Closes the back of the motor in a robot joint and supports the rear end of its shaft.

- Datum: the motor housing's rear face; distances run backward. That housing has a 68.04 mm bore.
- Rear bearing: 37 mm outside, 7 mm wide, from 1.5 mm in front of the datum. It must be free to slide, because a wave spring behind it takes up play with 66 N and needs 1 mm.
- Brake: its steel plate lies on the cover's back, 6.5 mm behind the datum, and has a 41 mm centring recess, 1 mm deep, round a 33 mm bore. Brake torque is 2 Nm.
- Twelve M4 tie bolts on a 75 mm circle, first at 15°, and three M3 screws on a 76 mm circle, at 60°, 180° and 300°, pass through both.
- At 0°, the brake plate has a 12 mm wide notch, open outward from 28 mm off the axis, for motor leads and arm cable.
- The drive passes through an 85 mm bore. 60 needed yearly.

Three things must line up on this small disc: the motor bore, the bearing and the brake. Turning gives each its own round seat. The 68 mm step enters the motor housing by 1.5 mm. The bearing seat is 37.02 mm, so the ring can slide under the spring. A boss 40.96 mm across and 0.8 mm high centres the brake plate. The plate's recess is 1 mm deep, which leaves a gap of 0.2 mm. A boss of 1 mm would leave none, and slightly too high it would hold the plate off the cover's back. The lip inside the boss, also 0.8 mm thick, still bears the spring's 66 N.

The seat is 8 mm deep: 7 for the bearing and 1 for the spring. A lip with a 33 mm bore closes its end, and the spring pushes against that. The disc is 6.5 mm thick at the rim and 84.8 mm across.

The notch matches the brake plate's, with a round end. It passes 1.5 mm from the nearest tie-bolt holes. That is thin, but tie bolts clamp the disc flat on both faces. Notch and holes are milled after turning. 6061 is strong enough for 2 Nm and light.

The part in build123d (millimetres):

```python
"""Large end cover. z runs backward along the joint's axis; the brief's datum, the motor housing's rear face, is at z = 95."""

import math
from collections import defaultdict
from dataclasses import dataclass
from build123d import *

FIT = 0.04
CLOSE_FIT = 0.02
LEAD_IN = 0.5
DRILL_POINT = 118
CLEARANCE = {2.5: 2.9, 3: 3.4, 4: 4.5, 5: 5.5, 6: 6.6, 8: 9, 10: 11}
STACK_START = 15
PILOT = 1.5  # height of the pilots between gear case, circular spline, motor housing and end cover
MOTOR_RING = (1.5, 3)
BOARD_POST = 8
STANDOFF = 6
BOARD_T = 1.6
BRAKE_ROOM = 4
BRAKE_PILOT = 0.8  # height of the boss that centres the brake; the recess in the brake's plate is 1 deep
SPRING_ROOM = 1
TUBE_BEARING_W = 4
BUS_DROP = 10.5


@dataclass(frozen=True)
class JointSize:
    """Diameters, and heights along the joint's axis."""

    name: str
    barrel: float
    taper_z: float
    rear: float
    rear_z: float
    face: float
    face_z: float
    face_shift: float
    wall: float
    neck: float
    neck_z: float
    reach: float
    band_seat: float
    socket: float
    socket_h: float
    socket_screw: tuple
    socket_pin: tuple
    mouth: float
    seal: tuple
    dish: float
    spokes: tuple
    ring_z: tuple
    ring_bore: float
    race: float
    mount: tuple
    out_bolts: tuple
    cup_bolts: tuple
    stack_bolts: tuple
    case_z: float
    collar_z: float
    gear: float
    gear_bore: float
    cup_boss: tuple
    cup_clamp: float
    spline_z: tuple
    ratio: int
    bearing: tuple
    stator: tuple
    shaft_bore: float
    shaft_end: float
    rotor_bore: float
    flat: float
    circlip: tuple
    spring_t: float
    brake: tuple
    posts: float
    tube: float
    tube_stock: tuple
    tube_bearing: tuple
    board: float
    lead: float
    plug: tuple
    bus_bend: float
    bus_wire: float
    bundle: float
    coil: tuple
    torque: tuple

    bearing_z = property(lambda s: s.spline_z[1] + 3)
    stator_z = property(lambda s: s.bearing_z + s.bearing[3] + 1)
    motor_end = property(lambda s: s.stator_z + s.stator[2] + 2)
    cover_end = property(lambda s: s.motor_end - PILOT + s.bearing[3] + SPRING_ROOM)
    brake_end = property(lambda s: s.cover_end + s.brake[1])
    board_z = property(lambda s: s.brake_end + BOARD_POST)
    post_z = property(lambda s: s.board_z + BOARD_T + STANDOFF)
    stub = property(lambda s: s.bearing[1] - 1)
    opening = property(lambda s: s.rear - 9)
    encoder = property(lambda s: s.stub + 10)
    cup_z = property(lambda s: s.ring_z[2] + s.cup_boss[1])
    hub = property(lambda s: s.stub + 5)
    hub_z = property(lambda s: s.cover_end + BRAKE_ROOM)
    tube_bearing_z = property(lambda s: s.brake_end + MOTOR_RING[1] - TUBE_BEARING_W)
    plug_z = property(lambda s: s.neck_z - BUS_DROP + s.bus_bend + 0.5)


LARGE = JointSize(
    name="Large", barrel=108, taper_z=76, rear=95, rear_z=116, face=78, face_z=138, face_shift=4, wall=4.5,
    neck=106, neck_z=60, reach=67, band_seat=103, socket=94, socket_h=12,
    socket_screw=(4, 10, 12), socket_pin=(6, 10, 7),  # thread, length, count; diameter, length, place under the rim
    mouth=100, seal=(90, 1.5, 6.5), dish=82,  # lip seal: its track and its two faces
    spokes=(62, 81, 8, 2.5, 15),  # of the torque sensor: inner and outer circle, width, root radius, angle of the first
    ring_z=(6, 11.5, 22), ring_bore=20, race=62,  # output bearing: inner ring's face, outer ring's face, back
    mount=(92, 12, 4, 25), out_bolts=(50, 6, 6, 16), cup_bolts=(32, 8, 6, 20), stack_bolts=(75, 12, 4, 65),  # circle, count, thread, length
    case_z=27, collar_z=40, gear=85, gear_bore=65, cup_boss=(44, 5), cup_clamp=3, spline_z=(46, 56), ratio=120,  # size 25 strain wave set
    bearing=("6805", 25, 37, 7, 29), stator=(68, 42, 26), shaft_bore=16.5, shaft_end=19, rotor_bore=28, flat=1.5,
    brake=(69, 13), posts=63, board=74, lead=2.6, plug=(10, 16, 25), bus_bend=8, torque=(108, 160),
    bus_wire=1.8, bundle=6.3, coil=(26, 9.5),  # 18 AWG; over all wires in the centre tube; the spare turn in a socket: half its width, place under the rim
    tube=15, tube_stock=(15.875, 1.5), tube_bearing=("6702", 21),  # centre tube as ground; its stock and wall; its rear bearing
    circlip=(22.9, 1.3, 1.2, 29),  # DIN 471: groove, its width, thickness, outside
    spring_t=0.6,  # strip of the wave spring
)


class R(float):
    """Marks a corner of an outline as rounded; a plain third number chamfers it."""


DOWN = (0, 0, -1)


def polar(r, angle):
    return r * math.cos(math.radians(angle)), r * math.sin(math.radians(angle))


def circle_of(d, count, start=0):
    return [polar(d / 2, start + k * 360 / count) for k in range(count)]


def outline(points, plane=Plane.XY):
    """A sketch through (u, v), (u, v, chamfer) and (u, v, R(radius))."""
    with BuildSketch(plane) as sketch:
        Polygon(*[p[:2] for p in points], align=None)
        for u, v, *corner in points:
            if corner:
                vertex = sketch.vertices().sort_by_distance((u, v, 0))[0]
                (fillet if isinstance(corner[0], R) else chamfer)(vertex, float(corner[0]))
    return sketch.sketch


def turned(points, mode=Mode.ADD, plane=Plane.XZ):
    """Revolves a half section of (radius, height) about the plane's second axis."""
    revolve(outline(points, plane), Axis(plane.origin, plane.y_dir), mode=mode)


def patches(plane, spots, size, radius=0):
    """A sketch of equal rectangles."""
    with BuildSketch(plane) as sketch:
        with Locations(*spots):
            if radius >= min(size) / 2:
                SlotOverall(max(size), min(size), rotation=90 * (size[1] > size[0]))
            elif radius:
                RectangleRounded(*size, radius)
            else:
                Rectangle(*size)
    return sketch.sketch


@dataclass(frozen=True)
class Drilling:
    """A hole: depth is that of the full diameter; tap and thread its thread and how deep; seat a counterbore's diameter and depth."""

    at: tuple
    along: tuple
    d: float
    depth: float
    tap: float = 0
    thread: float = 0
    sink: float = 0
    seat: tuple = ()
    reamed: bool = False


def plain(spots, along, d, depth, **more):
    return [Drilling(tuple(at), tuple(along), d, depth, **more) for at in spots]


def level(spots, z):
    return [(x, y, z) for x, y in spots]


def drill(holes):
    kinds = defaultdict(list)
    for h in holes:
        kinds[h.d, h.depth, h.tap, h.thread, h.sink, h.seat].append(Plane(h.at, z_dir=h.along))
    for (d, depth, tap, thread, sink, seat), planes in kinds.items():
        wide, deep = (tap, thread) if tap else seat or (d, 0)
        mouth = [(sink / 2, 0), (d / 2, (sink - d) / 2)] if sink else [(wide / 2, 0), (wide / 2, deep), (d / 2, deep)] if deep else [(d / 2, 0)]
        with BuildPart(mode=Mode.PRIVATE) as cutter:
            turned([(0, 0), *mouth, (d / 2, depth), (0, depth + d / 2 / math.tan(math.radians(DRILL_POINT / 2)))])
        with Locations(*planes):
            add(cutter.part, mode=Mode.SUBTRACT)


def bolt_spots(bolts, z, start=0):
    return level(circle_of(bolts[0], bolts[1], start), z)


def stack_spots(s, z):
    """The tie bolts go in from behind: through the brake's plate, end cover, motor housing and circular spline into the gear case."""
    return bolt_spots(s.stack_bolts, z, STACK_START)


def cover_spots(s, z):
    return level(circle_of(s.stack_bolts[0] + (s is LARGE), 3, 60), z)


def cover_boss(s):
    """Its outside, and the bore of the lip that the wave spring bears on."""
    return s.bearing[2] + 4, s.bearing[2] - 4


def end_cover_section(s):
    """The rear bearing slides in its bore against the wave spring; the boss centres the brake's counter plate."""
    outer, pilot, seat, front = s.gear / 2 - 0.1, s.stator[0] / 2, (s.bearing[2] + CLOSE_FIT) / 2, s.motor_end - PILOT
    boss, lip, back = (cover_boss(s)[0] - FIT) / 2, cover_boss(s)[1] / 2, s.cover_end + BRAKE_PILOT
    return [
        (seat, front, 0.3), (pilot, front, 0.3), (pilot, s.motor_end), (outer, s.motor_end, 0.3), (outer, s.cover_end, LEAD_IN),
        (boss, s.cover_end), (boss, back, 0.3), (lip, back), (lip, s.cover_end), (seat, s.cover_end),
    ]


def lead_notch(s):
    """Lets the motor's leads out and the arm's cable past: the middle of its round end, and its width."""
    return s.stator[0] / 2, 12 if s is LARGE else 8


def cut_lead_notch(s, z0, z1):
    x, width = lead_notch(s)
    extrude(patches(Plane.XY.offset(z0), [(x + 10, 0)], (20 + width, width), width), z1 - z0, mode=Mode.SUBTRACT)


def end_cover_holes(s):
    depth = s.cover_end - s.motor_end + 0.3
    return plain(cover_spots(s, s.cover_end), DOWN, CLEARANCE[3], depth) + plain(stack_spots(s, s.cover_end), DOWN, CLEARANCE[s.stack_bolts[2]], depth)


s = LARGE

with BuildPart() as part:
    turned(end_cover_section(s))
    cut_lead_notch(s, s.motor_end - PILOT, s.cover_end + BRAKE_PILOT)
    drill(end_cover_holes(s))

result = part.part
```
